One pin per slide, 2,000 a year, carries the thrust of an air piston up to the table above it. The worst load is 95 N sideways, reversing with each stroke.

Heights are from the piston's axis. The piston has a 4 mm eye, open from 2.4 mm above the axis to well below it, under a 6 mm mouth. Guide and bore are not perfectly parallel, so the pin must be free to move up and down there. Next comes a slot in the steel rail, 4.6 mm wide, up to 8.5 mm.

The table's roof is hardened stainless steel, from 8.8 to 13.2 mm. You may cut it within a circle of 8.5 mm, and nothing may stand above it. The pin goes in last, from above, and must come out again for service. Clean room, so no rust.

Fitting from above means the pin has to hold in the roof alone. I screw it in with an M6 x 0.5 thread and seat it on a 7.9 mm head, sunk flush. The fine thread gives about four turns in the 2.2 mm available, and a medium thread locker secures it.

The shank is 3.9 mm, which runs in the 4 mm eye and clears the slot by 0.35 mm at each side. It bends most where its root radius begins, 8 mm above the axis: 95 N x 8 mm / 5.8 mm³ = about 130 MPa. The 0.8 mm radius eases the step to the thread. Quenched and tempered 42CrMo4 leaves a wide margin under reversing load, and nickel plating keeps off rust.

The tip ends 2.5 mm below the axis, so it bears evenly about it, with a 0.4 mm lead-in to find the eye. The head has a slot 1 mm wide and 0.9 mm deep for a screwdriver.

CAD program (FreeCAD, mm):

```python
"""Drive pin. z = 0 is the underside of its head, which seats in the table, 11.8 above the piston's axis.

STRIP_Z, ROOF_Z and PIN_TIP_Z are heights above the rail's underside, which lies 8.5 below that axis.
"""

import math

import FreeCAD as App
import Part
from FreeCAD import Vector

SINK, SMALL_SINK = 0.2, 0.1  # chamfers: at the thread's end, and on the head's edges
STRIP_Z = 21.7
ROOF_Z = 17.3
PIN_HEAD_D = 7.9
PIN_HEAD_H, PIN_M, PIN_NECK_D, PIN_NECK_L = 1.4, 6, 5.3, 0.8
PIN_D, PIN_ROOT_R, PIN_TIP_Z, PIN_LEAD = 3.9, 0.8, 6, 0.4
PIN_SLOT_W = 1
PIN_SLOT_DEPTH = 0.9
PIN_SEAT_Z = STRIP_Z - PIN_HEAD_H
PIN_THREAD_L, PIN_L = PIN_SEAT_Z - ROOF_Z, PIN_SEAT_Z - PIN_TIP_Z


def outline(points):
    """The edges through (radius, z), in the XZ plane."""
    return Part.makePolygon([Vector(x, 0, z) for x, z in points]).Edges


r, m, neck, head = PIN_D / 2, PIN_M / 2, PIN_NECK_D / 2, PIN_HEAD_D / 2
root_x, root_z = r + PIN_ROOT_R, -PIN_THREAD_L - PIN_ROOT_R  # centre of the root fillet
root_mid = PIN_ROOT_R * math.sqrt(0.5)

shank = outline([(0, -PIN_L), (r - PIN_LEAD, -PIN_L), (r, PIN_LEAD - PIN_L), (r, root_z)])
root = Part.Arc(
    Vector(r, 0, root_z),
    Vector(root_x - root_mid, 0, root_z + root_mid),
    Vector(root_x, 0, -PIN_THREAD_L),
).toShape()
top = outline([
    (root_x, -PIN_THREAD_L), (m - SINK, -PIN_THREAD_L), (m, SINK - PIN_THREAD_L),
    (m, -PIN_NECK_L), (neck, -PIN_NECK_L), (neck, 0), (head - SMALL_SINK, 0), (head, SMALL_SINK),
    (head, PIN_HEAD_H - SMALL_SINK), (head - SMALL_SINK, PIN_HEAD_H), (0, PIN_HEAD_H), (0, -PIN_L)])

profile = Part.Face(Part.Wire(shank + [root] + top))
pin = profile.revolve(Vector(0, 0, 0), Vector(0, 0, 1), 360)
slot = Part.makeBox(
    2 * PIN_HEAD_D, PIN_SLOT_W, PIN_SLOT_DEPTH,
    Vector(-PIN_HEAD_D, -PIN_SLOT_W / 2, PIN_HEAD_H - PIN_SLOT_DEPTH))

result = pin.cut(slot)
Part.show(result)
```
